Carry a glass code disc in a servo motor's encoder at up to 3,000 rpm. Stations are in mm from the encoder's mounting face, positive towards the disc.

- Coupling: a slot for a 3 mm tongue, mouth at 3.3 and floor at 0.3, in a 12 mm disc. The tongue enters it out of sight; keep 0.3 mm from the floor.
- Bearings: two, 8 x 16 x 5, at 5.8 to 10.8 and 12 to 17. A wave washer of 8 N presses their outer rings apart, and the spindle must hold the inner rings against it. The spindle goes in from the disc's side.
- Disc: 37 across, 1 thick, bore 8.1, front face at 20.3. It is centred by eye on wet adhesive. Its track at radius 15.5 must stay clear.
- A lamp stands ahead of the disc, outside radius 12.5.
- Loads: bearing drag, and about 13 N sideways from the coupling.
- 20,000 a year.

All the surfaces that matter are round and on one axis, so the spindle is turned from 303 stainless bar, which cuts freely and doesn't rust. The journal is then ground.

The journal is 7.98 mm, with 0.02 mm for retaining compound in the bearings. At z = 17 a step of about 10 mm bears on the rear inner ring only. A groove just ahead of the front bearing takes a snap ring. Step and ring hold the two inner rings against the washer's push.

Behind the step an 18 mm flange gives the disc a flat seat at z = 20.3. Its 9 mm radius stays clear of the lamp and the track. A short stub passes through the disc's bore with about 0.06 mm a side, so the disc can still be moved while it is centred.

The tongue is milled 3 mm wide and 3 mm long, with its tip at z = 0.6. Chamfers of 0.5 mm lead it into the hidden slot.

The model, in build123d:

```python
"""Encoder spindle."""

import math
from build123d import *

LEAD = 0.5  # lead-in chamfer
BOND_PLAY = 0.02  # for retaining compound
STUB_END = 131
TONGUE_W = 3
TONGUE_L = 3
CIRCLIPS = {30: (28.6, 1.5, 1.6, 35.6, 5), 17: (16.2, 1, 1.1, 20.8, 3.8), 8: (7.6, 1, 1.1, 10.2, 0)}
ENCODER_AT = 136
BASE_BEARING = (8, 16, 5)
BASE_SHOULDER = 5.8
PRELOAD_GAP = 1.2  # a wave washer between the outer rings presses them apart, against the spindle's shoulder and its snap ring
BASE_BEARINGS_AT = [BASE_SHOULDER, BASE_SHOULDER + BASE_BEARING[2] + PRELOAD_GAP]
BASE_HUB_END = BASE_BEARINGS_AT[1] + BASE_BEARING[2]
COUPLING_WEB = 2
COUPLING_PLAY = 0.3
COUPLING_L = 2 * TONGUE_L + COUPLING_WEB
SPINDLE_TIP = STUB_END + COUPLING_L + 2 * COUPLING_PLAY - TONGUE_L - ENCODER_AT
SPINDLE_FLANGE_D = 18
CODE_DISC_T = 1
CODE_DISC_Z = 20.3


def round_corner(before, here, after, radius):
    """Start, middle and end of the arc that rounds a corner."""
    back, on = (before - here).normalized(), (after - here).normalized()
    half = math.radians(back.get_angle(on)) / 2
    leg, rise = radius / math.tan(half), radius / math.sin(half) - radius
    return [here + back * leg, here + (back + on).normalized() * rise, here + on * leg]


def runs(points, closed=True):
    """An outline as straight runs (a, b) and arcs (a, middle, b)."""
    places = [Vector(*p[:2]) for p in points]
    stops = [round_corner(places[k - 1], places[k], places[(k + 1) % len(places)], p[2]) if any(p[2:]) else [places[k]] for k, p in enumerate(points)]
    out = []
    for stop, after in zip(stops, stops[1:] + [stops[0] if closed else None]):
        if len(stop) == 3:
            out.append(tuple(stop))
        if after and (after[0] - stop[-1]).length > 1e-6:
            out.append((stop[-1], after[0]))
    return out


def outline(points, plane=Plane.XY):
    with BuildSketch(plane) as sketch:
        with BuildLine():
            for run in runs(points):
                (Line if len(run) == 2 else ThreePointArc)(*run)
        make_face()
    return sketch.sketch


def revolved(points):
    with BuildPart() as body:
        revolve(outline(points, Plane.XZ), Axis.Z)
    return body.part


def ring(inside, outside, start, end):
    return revolved([(inside / 2, start), (outside / 2, start), (outside / 2, end), (inside / 2, end)])


SPINDLE_D = BASE_BEARING[0] - BOND_PLAY
SPINDLE_END = CODE_DISC_Z + CODE_DISC_T + 0.5
SPINDLE_GROOVE_AT = BASE_SHOULDER - CIRCLIPS[8][2]
SPINDLE_FRONT = [
    (SPINDLE_D / 2 - LEAD, SPINDLE_TIP), (SPINDLE_D / 2, SPINDLE_TIP + LEAD), (SPINDLE_D / 2, BASE_HUB_END), (SPINDLE_D / 2 + 1, BASE_HUB_END),
    (SPINDLE_D / 2 + 1, BASE_HUB_END + 1.5), (SPINDLE_FLANGE_D / 2, BASE_HUB_END + 1.5), (SPINDLE_FLANGE_D / 2, CODE_DISC_Z)]
SPINDLE_BACK = [(SPINDLE_D / 2 - 0.3, SPINDLE_END), (SPINDLE_D / 2, SPINDLE_END - 0.3), (SPINDLE_D / 2, CODE_DISC_Z)]

with BuildPart() as part:
    add(revolved([(0, SPINDLE_TIP), *SPINDLE_FRONT, *SPINDLE_BACK[::-1], (0, SPINDLE_END)]))
    add(ring(CIRCLIPS[8][0], SPINDLE_D + 1, SPINDLE_GROOVE_AT, BASE_SHOULDER), mode=Mode.SUBTRACT)
    # Tongue for the coupling, chamfered to find its slot
    half, root = TONGUE_W / 2, SPINDLE_TIP + TONGUE_L
    flat = [(half - LEAD, SPINDLE_TIP), (half, SPINDLE_TIP + LEAD), (half, root), (SPINDLE_D, root), (SPINDLE_D, SPINDLE_TIP)]
    for way in (-1, 1):
        extrude(outline([(way * y, z) for y, z in flat], Plane.YZ), amount=SPINDLE_D, both=True, mode=Mode.SUBTRACT)

result = part.part
```
